The scrubbing surface of a floor cleaning robot: a cover on a driven core, wetted by jets and wrung out on every turn.
- Core: 48 mm in diameter, 350 mm long including its end flanges. The cover must turn with it.
- Working height: the core's axis runs 30 mm above the floor, on a head that floats down a few millimetres.
- A fixed wiper's edge stands 28 mm from the axis and must squeeze the cover along its whole length.
- The end plates are 352 mm apart, and the roller floats 1.6 mm endwise between them.
- It turns at 300 rpm, pressed down with 45 N.
- It scrubs at least 300 mm wide, takes up water and gives it back to the wiper.
- It wears; 2,000 a year for new machines, besides spares.

The cover has to soak up water and let it go at the wiper, so it is open sponge, not a brush. Sponge tube can be bought with its bore and outside ready, and sawing to length is the only work before it is glued to the core, which also suits a part that wears.

The outside is 60 mm, which just meets the floor at working height. The wall is then (60 - 48) / 2 = 6 mm, and the wiper presses 30 - 28 = 2 mm into it, a third of the wall. The floating head makes up for wear on the floor side. The wiper doesn't follow, so its squeeze shrinks as the sponge wears, and that decides when to change it.

I use the core's full 350 mm. With the roller centred, 1 mm stays free at each end, a little more than its 0.8 mm of float each way. At 300 rpm the surface moves at 0.94 m/s. How dry the floor is left must be tested.

The model, in CadQuery:

```python
"""Wet sleeve."""

import cadquery as cq

WET_Z = 30
WET_HALF = 175
CORE_D = 48

result = (
    cq.Workplane("XY", origin=(0, 0, -WET_HALF))
    .circle(WET_Z)
    .circle(CORE_D / 2)
    .extrude(2 * WET_HALF)
)
```
